- Keeps weld spatter and dust off the rails and the air cylinder's rod in a floor track. Two like pieces meet at mid-length; 80 a year.
- Datums: the seam, the track's centre line, and the bed's underside for heights.
- Supports at height 197 mm: a ledge reaching 40 mm from the seam, with M4 threads 12 and 30 mm from it at 0 and ±205 mm across; an end post, 10 mm thick, with M4 threads 1,513 mm from the seam at ±100 mm. Another post between them, at 525 or 1,060 mm, leaves spans up to 1,015 mm.
- A carriage travels round the cover. Its deck's underside is at 205 mm, its side bars start ±256 mm from the centre line, and its lower plates and screw heads reach 181 mm.
- It carries its own weight and settled spatter; nobody stands on it.
- It must come off from above for service, with the carriage at the other end. Along one side a fixed guard reaches over it, in to 187 mm from the centre line, with its underside at 297 mm.

The carriage leaves 8 mm above the supports, so the cover must be thin and have nothing proud on top. I use 3 mm S235 sheet, which stands up to spatter. Its top lies at 200 mm, 5 mm under the deck, and the M4 heads are countersunk flush.

A flat sheet would sag about 6.8 mm under its own weight over the longest span. Folding both long edges down to 14 mm brings that to about 1.6 mm. The lips end at 186 mm, 5 mm above the carriage's screw heads.

At 500 mm wide it leaves 6 mm to the bars on each side. It starts 0.5 mm short of the seam, so two covers meet with a 1 mm gap, and it runs just past the end post.

The guard overlaps one long edge by 63 mm, so the cover does not lift straight out. The other long edge is raised first, and the cover is then drawn up and away from the guard.

Both halves are the same piece, turned round. It is laser cut and folded, its edges are broken, and it is painted.

The model, in build123d:

```python
"""Cover: x from the seam, y from the track's centre line, z from the cover's top, which lies 200 above the bed's underside."""

from collections import defaultdict, namedtuple
from build123d import *

BED_L = 3000
CROSS_X = (42, 495, 1445, 2080, 2700, 2958)
CROSS_W = 100
COVER_L = 1520
COVER_W = 500
COVER_T = 3
COVER_LIP = 14
POST_T = 10
POST_OFF = (CROSS_W + POST_T) / 2
COVER_SCREW_Y = 100
SEAM_SCREWS = [(x, y) for x in (12, 30) for y in (-205, 0, 205)]
SHEET_T = 3  # sheets are bent to an inner radius of their thickness
EDGE_BREAK = 0.5  # on cut edges that a hand meets, where a piece is too large to tumble
GREASE_PORT = 9.73  # Rp 1/8
Thread = namedtuple("Thread", "pitch clear head key")
THREADS = {3: Thread(0.5, 3.4, 5.5, 2.5), 4: Thread(0.7, 4.5, 7, 3), 5: Thread(0.8, 5.5, 8.5, 4), 6: Thread(1, 6.6, 10, 5),
           8: Thread(1.25, 9, 13, 6), 10: Thread(1.5, 11, 16, 8), 16: Thread(2, 17.5, 24, 14), 20: Thread(2.5, 22, 30, 17),
           26: Thread(1.5, 0, 0, 0), 33: Thread(1.5, 0, 0, 0), GREASE_PORT: Thread(0.907, 0, 0, 5)}
SUNK_HEAD = 2.24  # ISO 10642: head over thread diameter
ADD, CUT = Mode.ADD, Mode.SUBTRACT
ORIGIN = [(0, 0)]


def spots(face, at, points=ORIGIN):
    """Places on the face that looks along "+X" ... "-Z" at that coordinate; points give the two other coordinates."""
    k = "XYZ".index(face[1])
    normal = [int(face[0] + "1") * (i == k) for i in range(3)]
    return [Plane((*p[:k], at, *p[k:]), x_dir=(0, 1, 0) if k == 0 else (1, 0, 0), z_dir=normal).location for p in points]


def raised(places, by):
    return [p * Pos(0, 0, by) for p in places]


def boss(places, d, height, top=None, mode=ADD):
    with Locations(*places):
        if top:
            Cone(d / 2, top / 2, height, align=(Align.CENTER, Align.CENTER, Align.MIN), mode=mode)
        else:
            Cylinder(d / 2, height, align=(Align.CENTER, Align.CENTER, Align.MIN), mode=mode)


def holes(places, d, depth):
    boss(raised(places, -depth), d, depth, mode=CUT)


def clearance(places, m, depth):
    holes(places, THREADS[m].clear, depth)


def countersunk(places, m, depth):
    clearance(places, m, depth)
    sink = (SUNK_HEAD * m - THREADS[m].clear) / 2
    boss(raised(places, -sink), THREADS[m].clear, sink, SUNK_HEAD * m, CUT)


def break_edges(part, pick=lambda middle: True):
    """Chamfers the square outer edges; pick chooses among them by their middles."""
    sides = defaultdict(list)
    for face in part.faces():
        for edge in face.edges():
            sides[edge].append(face.normal_at(edge @ 0.5))
    chamfer([e for e, n in sides.items() if n[0].dot(n[-1]) < 0.5 and pick(e @ 0.5) and not part.is_inside(e @ 0.5 + (n[0] - n[-1]) * 0.1)], EDGE_BREAK)


def outline(points):
    """A face from corners (u, v) or (u, v, radius)."""
    face = Face(Wire.make_polygon([p[:2] for p in points]))
    if face.normal_at().Z < 0:
        face = Face(Wire.make_polygon([p[:2] for p in points[::-1]]))
    for p in points:
        if len(p) > 2 and p[2] > 0:
            face = face.fillet_2d(p[2], [face.vertices().sort_by_distance((*p[:2], 0))[0]])
    return face


def prism(axis, points, start, end, mode=ADD):
    """An outline in the two other coordinates, extruded along the axis."""
    plane = {"X": Plane.YZ.offset(start), "Y": Plane.XZ.offset(-end), "Z": Plane.XY.offset(start)}[axis]
    extrude(plane * outline(points), end - start, dir=plane.z_dir, mode=mode)


def folded(line, thick=SHEET_T):
    """The section of a sheet whose middle follows a line of square bends."""
    ways = [(Vector(*b) - Vector(*a)).normalized() for a, b in zip(line, line[1:])]
    sides = {1: [], -1: []}
    for k, p in enumerate(line):
        near = ways[max(k - 1, 0):k + 1]
        out = sum((Vector(-w.Y, w.X) for w in near), Vector()) * thick / 2
        turn = near[0].cross(near[-1]).Z
        for s, side in sides.items():
            side.append((p[0] + s * out.X, p[1] + s * out.Y, abs(turn) * thick * (1 + (s * turn < 0))))
    return sides[1] + sides[-1][::-1]


COVER_SCREWS = SEAM_SCREWS + [(CROSS_X[-1] + POST_OFF - BED_L / 2, s * COVER_SCREW_Y) for s in (-1, 1)]
COVER_LINE = [(s * (COVER_W - COVER_T) / 2, z) for s, z in ((-1, -COVER_LIP), (-1, -COVER_T / 2), (1, -COVER_T / 2), (1, -COVER_LIP))]

with BuildPart() as sheet:
    prism("X", folded(COVER_LINE), 0.5, COVER_L)
    break_edges(sheet.part)
    countersunk(spots("+Z", 0, COVER_SCREWS), 4, COVER_T)

result = sheet.part
```
